This piece joins a gearmotor to a wheel bearing block under a robot's floor, with the shaft coupling turning inside it. Distances run along the axle from the gearmotor's face.

Gearmotor: pilot 40 mm in diameter and 3 high; four M5 threads on a 52 mm circle, at 45 degrees to the vertical.
Coupling: 28 mm in diameter, from 3.5 to 48.5 mm.
Bearing block: face at 50 mm, bore 40 mm; the bearing's outer ring starts 2 mm inside and must be held there. Four M4 screws come through the block on a 52 mm circle, at top, bottom and sides, and stand 7 mm out of its face.
Above: a beam, 33 mm from the axis.

It takes 28 N m of peak torque reaction. The 2.4 kg gearmotor overhangs by about 60 mm; allow 5 g. The gearmotor must be removable with ordinary keys. Make 300 a year, for dusty floors.

Two flanges and a tube between them make a turned part, in 6061-T6. The motor end has a 40 mm register, 4 mm deep. The other end has a 2 mm spigot of 39.98 mm that enters the block and holds the bearing ring.

The bore is 34 mm, which clears the coupling by 3 mm all round. The neck is 42 mm outside, because the M5 screw heads on the 52 mm circle come within 21.75 mm of the axis. That leaves a 4 mm wall. Torsion is 28 000 × 21 / 174 300 = 3.4 MPa, and the motor's 5 g adds about 3 MPa of bending.

Both flanges are 62 mm across and 8 mm thick, under the beam. The block's flange is tapped M4 for the screws that arrive. It also has four 6.5 mm holes in line with the M5 screws, so once the bell is off the block, a long key reaches them past the neck.

CAD program (CadQuery, mm):

```python
"""Motor bell."""

import math
import cadquery as cq

CLEAR = {3: 3.4, 4: 4.5, 5: 5.5, 6: 6.6, 8: 9}
SLIP = 0.02  # play of a slide fit, taken off the shaft


def polar(r, degrees):
    return r * math.cos(math.radians(degrees)), r * math.sin(math.radians(degrees))


def circle_of(d, count, start=0):
    return [polar(d / 2, start + 360 * k / count) for k in range(count)]


GEAR_PILOT = 40
GEAR_FACE = 96
GEAR_BOLTS, CAP_BOLTS = circle_of(52, 4, 45), circle_of(52, 4)
WHEEL_BEARING = (17, 40, 12)  # 6203
BLOCK_IN = 146
FLANGE_D, FLANGE_T, SPIGOT, NECK_D, BELL_BORE, DRIVER_HOLE = 62, 8, 2, 42, 34, 6.5
BELL_L = BLOCK_IN - GEAR_FACE

# waste around the neck, between the flanges
waist = (
    cq.Workplane("XY", origin=(0, 0, FLANGE_T))
    .circle(FLANGE_D)
    .circle(NECK_D / 2)
    .extrude(BELL_L - 2 * FLANGE_T)
)

bell = (
    cq.Workplane("XY")
    .circle(FLANGE_D / 2)
    .extrude(BELL_L)
    .faces("<Z or >Z")
    .edges()
    .chamfer(0.5)
    .cut(waist)
)

# spigot, bore and gear pilot
bell = (
    bell.faces(">Z")
    .workplane()
    .circle((WHEEL_BEARING[1] - SLIP) / 2)
    .extrude(SPIGOT)
    .faces(">Z")
    .workplane()
    .hole(BELL_BORE)
    .faces("<Z")
    .workplane()
    .hole(GEAR_PILOT, 4)
)
bell = bell.faces("<Z").edges(cq.selectors.RadiusNthSelector(0)).chamfer(0.5)
bell = bell.faces(">Z").edges().chamfer(0.4)

bell = (
    bell.copyWorkplane(cq.Workplane("XY", origin=(0, 0, FLANGE_T)))
    .pushPoints(GEAR_BOLTS)
    .hole(CLEAR[5], FLANGE_T)
)
top = cq.Workplane("XY", origin=(0, 0, BELL_L))
# the key reaches the reducer's screws through these
bell = bell.copyWorkplane(top).pushPoints(GEAR_BOLTS).hole(DRIVER_HOLE, FLANGE_T)
bell = bell.copyWorkplane(top).pushPoints(CAP_BOLTS).hole(4, FLANGE_T)

result = bell
```
